Closes a robot joint over its drive electronics and cools them. From the rear plate's face, z rearward, x towards 0°, y towards 90°, mm:

- Plate: four posts to z 7.9, outer faces on 66.96 diameter, centre this part. M2.5 screws on a 65 circle at 45°, 135°, 230° and 322°; threads begin at z -2, 5 usable.
- A rubber lip, flush with the plate, reaches r 29.8 near 322° and must be held down.
- Encoder board: reaches r 28.5 from 196° to 254°, z 3.8 to 4.8.
- Drive board: 65 across, notched to r 27.9 or deeper at each screw, top at z 9.5. MOSFET tops at z 10.5, x ±10.7, y 18.7 to 26.3, under a 2 mm soft pad squeezed by 0.5. Leads and plugs reach z 15.5.
- Sockets to z 20.2 at x -15.6 and -23.6, 5.9 wide, y -10.1 to 7.6.
- Turning tube, 15 outside, ends at z 20.2; its bearing, 15 x 21 x 4, starts at z 15.2.
- Limit: 80 across.
- 1,500 a year.

Heat and a bearing seat both ask for metal, so it is a 6061 cup, turned first and then milled inside and out, tumbled and anodised black. Wall and floor are 1.5 mm, and the 67 mm inside slides over the posts.

Beyond y 18.6 the hollow stops at z 12, which squeezes the pad to 1.5 mm. The solid block behind it is cut from the rear by seven slots, 3.2 mm wide and 6.5 mm deep. They leave fins of 1.6 mm and 1.7 mm of metal over the pad.

Four columns, 7.6 mm across, carry the screws. They pass through the drive board's notches, and the one at 230 degrees clears the encoder board by only 0.2 mm. Flutes sink the heads to z 13, so a 20 mm screw reaches its 5 mm of thread. The column at 322 degrees overlaps the rubber lip by about 1 mm.

A 24 mm boss holds the bearing in a 21.02 mm seat. Two windows, 6.7 by 18.5 mm, each take a pair of sockets with 0.4 mm to spare at the sides and ends, and 0.3 mm at the corners of the latch guard, which is 5.2 mm wide. One side has a pad 0.3 mm proud.

CAD program (CadQuery, mm):

```python
"""Rear cover."""

import math
import cadquery as cq

OD = 70
LENGTH = 96
EDGE, LEAD = 0.3, 0.5  # broken edges, lead-in chamfers
FIT = 0.02  # play of the bonded bearing in its seat
M2, M25, M3 = 2, 2.5, 3
CLEAR = {M2: 2.4, M25: 2.9, M3: 3.4}
RIM_PCD = 65
LONG_SCREW = 20
REAR_BEARING = (30, 37, 4)
TUBE_BEARING = (15, 21, 4)
SKIN_ID = 67  # the inside, which centres the cover on the plate's posts
PLATE_T = 2
RING_T = 1
DISC_ROOM = 0.5
SENSOR_H, SENSOR_GAP = 0.9, 0.4
READER_T = 1
DRIVE_T = 1.6
BOARD_GAP = 3.1
FET_H = 1
PAD_T = 2
PAD_SQUEEZE = 0.5
SOCKET_X = (-15.6, -23.6)  # at each, a supply and a bus socket share a window
SOCKET_Y = -5
SOCKET = (5.2, 10.2, 10.7)
BUS_Y, BUS_SOCKET, BUS_GUARD = 3, (5.9, 3.5, 9.8), (5.2, 2.85)  # Molex Nano-Fit, with the guard of its latch
SIDE_PAD_H, SIDE_PAD, SIDE_PAD_BLEND = 0.3, (150, 190), 6  # the low pad on the left side
COVER_T, COVER_BOSS_D, COVER_BORE = 1.5, 24, 19
COVER_ANGLES = (45, 135, 230, 322)  # no two spaces are alike, so that the cover screws on one way only
COLUMN_D, FLUTE_W, COVER_CORNER, COVER_GRIP = 7.6, 5.2, 3.2, 5
SINK_Y, FIN_SLOT_W, FIN_PITCH, FIN_N, FIN_DEPTH = 18.6, 3.2, 4.8, 7, 6.5  # heat sink over the MOSFETs
WINDOW_PLAY, WINDOW_CORNER = 0.4, 1.1
Z_REAR_BEARING = 69.3
Z_SPRING = Z_REAR_BEARING + REAR_BEARING[2]
Z_PLATE_RIM = Z_SPRING + 0.5
Z_COVER = Z_PLATE_RIM + PLATE_T
Z_RINGS = Z_COVER + DISC_ROOM + 1
Z_READER = Z_RINGS + RING_T + SENSOR_GAP + SENSOR_H
Z_DRIVE = Z_READER + READER_T + BOARD_GAP
Z_PARTS = Z_DRIVE + DRIVE_T
Z_SINK = Z_PARTS + FET_H + PAD_T - PAD_SQUEEZE
Z_COVER_SCREW = Z_PLATE_RIM - COVER_GRIP + LONG_SCREW
Z_TUBE_BEARING = LENGTH - 1 - TUBE_BEARING[2]


def polar(d, angle):
    return d / 2 * math.cos(math.radians(angle)), d / 2 * math.sin(math.radians(angle))


def circle_of(d, angles):
    return [polar(d, a) for a in angles]


COVER_L, SINK_FACE, TUBE_SEAT, FLUTE_FLOOR = (z - Z_COVER for z in (LENGTH, Z_SINK, Z_TUBE_BEARING, Z_COVER_SCREW))
COVER_FLOOR, TUBE_STOP = COVER_L - COVER_T, TUBE_SEAT + TUBE_BEARING[2]
COVER_BLANK_D = OD + 2 * SIDE_PAD_H
COVER_SEAT = [(TUBE_BEARING[1] + 2 * EDGE, TUBE_SEAT), (TUBE_BEARING[1] + FIT, TUBE_SEAT + EDGE), (TUBE_BEARING[1] + FIT, TUBE_STOP),
              (COVER_BORE, TUBE_STOP), (COVER_BORE, COVER_L - EDGE), (COVER_BORE + 2 * EDGE, COVER_L)]
FIN_X = [FIN_PITCH * (k - (FIN_N - 1) / 2) for k in range(FIN_N)]
FIN_Y = SINK_Y + COVER_T + FIN_SLOT_W / 2
WINDOW_Y = (SOCKET_Y - SOCKET[1] / 2 - WINDOW_PLAY, BUS_Y + BUS_SOCKET[1] / 2 + BUS_GUARD[1] + WINDOW_PLAY)


def blend_point(angle, turn):
    """A point of the blend at one end of the side pad, turned from the outward direction."""
    x, y = polar(OD + 2 * SIDE_PAD_BLEND, angle)
    dx, dy = polar(2 * SIDE_PAD_BLEND, angle + turn)
    return x + dx, y + dy


def cover_outline():
    """Round, but for the side pad, which runs out in a blend at each end."""
    first, last = SIDE_PAD
    return (
        cq.Workplane("XY")
        .moveTo(*polar(OD, first))
        .threePointArc(blend_point(first, 135), blend_point(first, 90))
        .lineTo(*blend_point(last, -90))
        .threePointArc(blend_point(last, -135), polar(OD, last))
        .threePointArc(polar(OD, (first + last) / 2 + 180), polar(OD, first))
        .close()
    )


def cover_room(below_sink=False):
    """The outline of the cover's hollow: round the four screw columns, and in its depth short of the heat sink."""
    room = (
        cq.Sketch()
        .push([cq.Location(cq.Vector(0, 0, 0), cq.Vector(0, 0, 1), COVER_ANGLES[0])])
        .circle(SKIN_ID / 2)
        .reset()
        .push(circle_of(RIM_PCD, COVER_ANGLES))
        .circle(COLUMN_D / 2, mode="s")
        .reset()
    )
    if below_sink:
        room = room.push([(0, SINK_Y + OD / 2)]).rect(OD, OD, mode="s").reset()
    return (
        room.vertices()
        .filter(lambda v: math.hypot(v.X, v.Y) > SKIN_ID / 2 - 0.01)
        .fillet(COVER_CORNER)
        .reset()
    )


cover = (
    cq.Workplane("XY")
    .circle(COVER_BLANK_D / 2)
    .extrude(COVER_L)
    .faces("<Z")
    .chamfer(EDGE + SIDE_PAD_H)
    .faces(">Z")
    .chamfer(LEAD + SIDE_PAD_H)
    .intersect(cover_outline().extrude(COVER_L))
)
cover = cover.cut(cq.Workplane("XY").placeSketch(cover_room()).extrude(SINK_FACE))
cover = cover.cut(cq.Workplane("XY").placeSketch(cover_room(below_sink=True)).extrude(COVER_FLOOR))

boss = cq.Workplane("XY", origin=(0, 0, TUBE_SEAT)).circle(COVER_BOSS_D / 2).extrude(COVER_FLOOR - TUBE_SEAT)
seat = (
    cq.Workplane("XZ")
    .polyline([(d / 2, z) for d, z in [(0, TUBE_SEAT), *COVER_SEAT, (0, COVER_L)]])
    .close()
    .revolve(360, (0, 0, 0), (0, 1, 0))
)
cover = cover.union(boss).cut(seat)

screw_holes = cq.Workplane("XY").pushPoints(circle_of(RIM_PCD, COVER_ANGLES)).circle(CLEAR[M25] / 2).extrude(COVER_L)
cover = cover.cut(screw_holes)
for angle in COVER_ANGLES:
    flute = (
        cq.Workplane("XY", origin=(0, 0, FLUTE_FLOOR))
        .pushPoints([polar(RIM_PCD + FLUTE_W, angle)])
        .slot2D(2 * FLUTE_W, FLUTE_W, angle)
        .extrude(COVER_L - FLUTE_FLOOR)
    )
    cover = cover.cut(flute)

fin_slots = (
    cq.Workplane("XY", origin=(0, 0, COVER_L))
    .pushPoints([(x, FIN_Y + OD / 4) for x in FIN_X])
    .slot2D(OD / 2 + FIN_SLOT_W, FIN_SLOT_W, 90)
    .extrude(-FIN_DEPTH)
)
windows = (
    cq.Workplane("XY", origin=(0, 0, COVER_FLOOR))
    .pushPoints([(x, sum(WINDOW_Y) / 2) for x in SOCKET_X])
    .rect(BUS_SOCKET[0] + 2 * WINDOW_PLAY, WINDOW_Y[1] - WINDOW_Y[0])
    .extrude(COVER_T)
    .edges("|Z")
    .fillet(WINDOW_CORNER)
)
cover = cover.cut(fin_slots).cut(windows)

result = cover
```
